This piece feeds one panel of a 9.65 GHz radar antenna: 32 rows at 22 mm, each with a guide for either polarisation. Twelve a year, side by side at 400 mm pitch.

Datum: centre of the back.

- A 0.5 mm slotted sheet, 730 by 398 mm, closes the guides, on 4 mm dowels at (±358, 0). Per row, from its middle, it has crosswise slots at x = −5.25 and lengthwise ones at 5.75, over 385 mm.
- Modules behind, 9 kg, on M4 screws at (±358, ±90). Per row they bring a straight 1 mm probe at x = 8.75, reaching 20 mm in, and a bent one, 8 mm across, centred at −5.25 and reaching 13 mm.
- Supports: M5 screws from the front at (±376, ±130).
- Ground cover: M6 thumb screws at (±376, ±179).

Nothing may stand above the front at the M5 screws. Launch: 7.5 g, in vacuum afterwards.

Two guides must share 22 mm. The crosswise slots lie in a narrow wall, so that guide is 10 mm wide and 19.6 mm deep, and cuts off at 300 / (2 × 19.6) = 7.65 GHz. Lengthwise slots need a broad wall, which would take about 20 mm more. A ridge solves it: 9 mm wide and 8 mm deep, with a ridge 3 mm wide and 6 mm high. Walls of 1.5 mm remain between guides.

All 64 guides are milled from one aluminium plate of 790 by 398 by 25 mm, so their spacing comes from the machine and the only joint is the sheet's. They are 394.5 mm long with round ends, as the cutter leaves them.

The front is recessed by 3 mm over 732 mm, which shelters the sheet. Straight probes enter through 2.7 mm holes; bent ones through cross slots 9.5 mm long. The M5 heads sink into 10 mm counterbores. M4 threads are blind from the back, M6 from the front.

The model, in CadQuery:

```python
"""Waveguide plate. Each row has a plain guide for horizontal and a ridged one for vertical polarisation, both fed at the middle."""

import cadquery as cq

PITCH = {3: 0.5, 4: 0.7, 5: 0.8, 6: 1, 8: 1.25, 10: 1.5, 12: 1.75, 16: 2, 24: 3}  # ISO 261 coarse threads
CORE = {3: 2.5, 4: 3.3, 5: 4.2, 6: 5, 8: 6.8, 10: 8.5, 12: 10.2, 16: 14, 24: 21}
CLEAR = {3: 3.4, 4: 4.5, 5: 5.5, 6: 6.6, 8: 9, 10: 11, 12: 13.5, 16: 17.5}  # ISO 273 medium
PIN_FIT = 0.02  # holes for pressed m6 pins are reamed under by this
SEAM = 2
PANEL_PITCH = 400
ANTENNA_W = 790
GUIDE_T, GUIDE_RECESS, GUIDE_DEPTH, GUIDE_L, ROWS, ROW_PITCH = 25, 3, 19.6, 394.5, 32, 22
H_GUIDE, H_AT, V_GUIDE, V_AT, V_DEPTH, RIDGE_W, RIDGE_H = 10, -5.25, 9, 5.75, 8, 3, 6  # both guides cut off near 7.5 GHz
FEED_D = 2.7
H_FEED_AT = H_AT - 3.5
V_FEED_AT = V_AT + (V_GUIDE + RIDGE_W) / 4
FEED_SLOT = (2 * (H_AT - H_FEED_AT), 2.5)  # lets the bent probe in; it lies along the current in the guide's floor, so it does not radiate
APERTURE = 730
SLOT_DOWELS = 358
MARGIN_T = 376
PANEL_BOLTS = 260
BANK_BOLTS = (716, 180)
RAIL_W = 40
RAIL_SPAN = PANEL_PITCH - SEAM - RAIL_W


def corners_of(width, length):
    return [(x * width / 2, y * length / 2) for x in (-1, 1) for y in (-1, 1)]


def tapped(body, size, depth, places):
    """Blind threads, drilled three pitches deeper."""
    body = body.pushPoints(places).hole(size, depth)
    return body.pushPoints(places).hole(CORE[size], depth + 3 * PITCH[size])


ROW_X = [(k - (ROWS - 1) / 2) * ROW_PITCH for k in range(ROWS)]

top = GUIDE_T - GUIDE_RECESS
underside = cq.Workplane(cq.Plane(origin=(0, 0, 0), xDir=(1, 0, 0), normal=(0, 0, -1)))
floor = cq.Workplane("XY", origin=(0, 0, top))
rim = cq.Workplane("XY", origin=(0, 0, GUIDE_T))

# a panel's 64 guides are cut from one plate
plate = cq.Workplane("XY").box(ANTENNA_W, PANEL_PITCH - SEAM, GUIDE_T, centered=(True, True, False))
plate = plate.cut(floor.box(APERTURE + 2, PANEL_PITCH, GUIDE_RECESS, centered=(True, True, False)))

plate = (
    plate.copyWorkplane(rim)
    .pushPoints(corners_of(2 * MARGIN_T, PANEL_BOLTS))
    .cboreHole(CLEAR[5], 10, 10)
)
plate = tapped(plate.copyWorkplane(rim), 6, 10, corners_of(2 * MARGIN_T, RAIL_SPAN))
plate = tapped(plate.copyWorkplane(underside), 4, 9, corners_of(*BANK_BOLTS))

groove, beside = (V_GUIDE - RIDGE_W) / 2, (V_GUIDE + RIDGE_W) / 4
for offsets, width, depth in (
    ((H_AT,), H_GUIDE, GUIDE_DEPTH),
    ((V_AT - beside, V_AT + beside), groove, V_DEPTH),
    ((V_AT,), groove, V_DEPTH - RIDGE_H),
):
    plate = (
        plate.copyWorkplane(floor)
        .pushPoints([(x + offset, 0) for x in ROW_X for offset in offsets])
        .slot2D(GUIDE_L, width, 90)
        .cutBlind(-depth)
    )

plate = (
    plate.copyWorkplane(cq.Workplane("XY"))
    .pushPoints([(x + H_AT, 0) for x in ROW_X])
    .slot2D(FEED_SLOT[0] + FEED_SLOT[1], FEED_SLOT[1])
    .cutBlind(top)
)
plate = (
    plate.copyWorkplane(rim)
    .pushPoints([(x + V_FEED_AT, 0) for x in ROW_X])
    .hole(FEED_D)
    .pushPoints([(-SLOT_DOWELS, 0), (SLOT_DOWELS, 0)])
    .hole(4 - PIN_FIT)
)

result = plate
```
